- Lies between the screw heads and the carbon hub of a drone's lift rotor.
- Hub: 96 mm across and 32 mm high, flat on top, with a centre bore of 20 mm that must stay visible.
- Six M6 cap screws on a 60 mm circle pass through the hub into the motor. Their heads are 10 mm across, and each is tightened to about 6 kN.
- Load: 875 N of thrust, which lifts the hub off the motor, and 60 N m of torque carried by friction under the hub.
- The carbon must not creep or crush under the heads.
- It spins at up to 2,700 rpm, so it must be balanced by its shape.
- Rain and sun. 320 a year.

Six bare screw heads would press on only about 266 mm² of carbon: 36 kN / 266 = 135 MPa. The hub would creep and the clamping force would fade, and with it the friction that carries the torque.

A ring spreads the same force over about 4,300 mm², or some 8 MPa if it stays flat. It is 84 mm outside and 36 mm inside, which puts 12 mm of metal on both sides of the screw circle and leaves the hub's bore in view. It also stays within the 96 mm hub.

It is 3 mm thick and made of 7075-T6, which resists denting under the heads. Laser cutting gives the outline and the six 6.6 mm holes in one setting, so the ring is symmetrical and adds no imbalance. Tumbling removes the burrs that would bite into the carbon.

Tumbling leaves the ring bare, and in rain bare aluminium corrodes against carbon, which would loosen the screws' grip on the hub. So after tumbling it is anodised all over, holes included, to about 20 µm and sealed, before it is fitted. About half of the coating grows outward: the ring gets some 0.02 mm thicker and its holes as much narrower, which the M6 screws don't notice, so the model keeps its plain sizes.

The model, in CadQuery:

```python
"""Rotor hub plate, anodised to 20 µm and sealed after tumbling."""

import cadquery as cq

HUB = (6, 6, 60)  # screws, thread, circle
HUB_PLATE_T = 3
CLEARANCE = {3: 3.4, 4: 4.5, 5: 5.5, 6: 6.6, 8: 8.4, 12: 12.2}

count, thread, circle = HUB

result = (
    cq.Workplane("XY")
    .circle(circle / 2 + 2 * thread)
    .circle(circle / 2 - 2 * thread)
    .polarArray(circle / 2, 0, 360, count)
    .circle(CLEARANCE[thread] / 2)
    .extrude(HUB_PLATE_T)
)
```
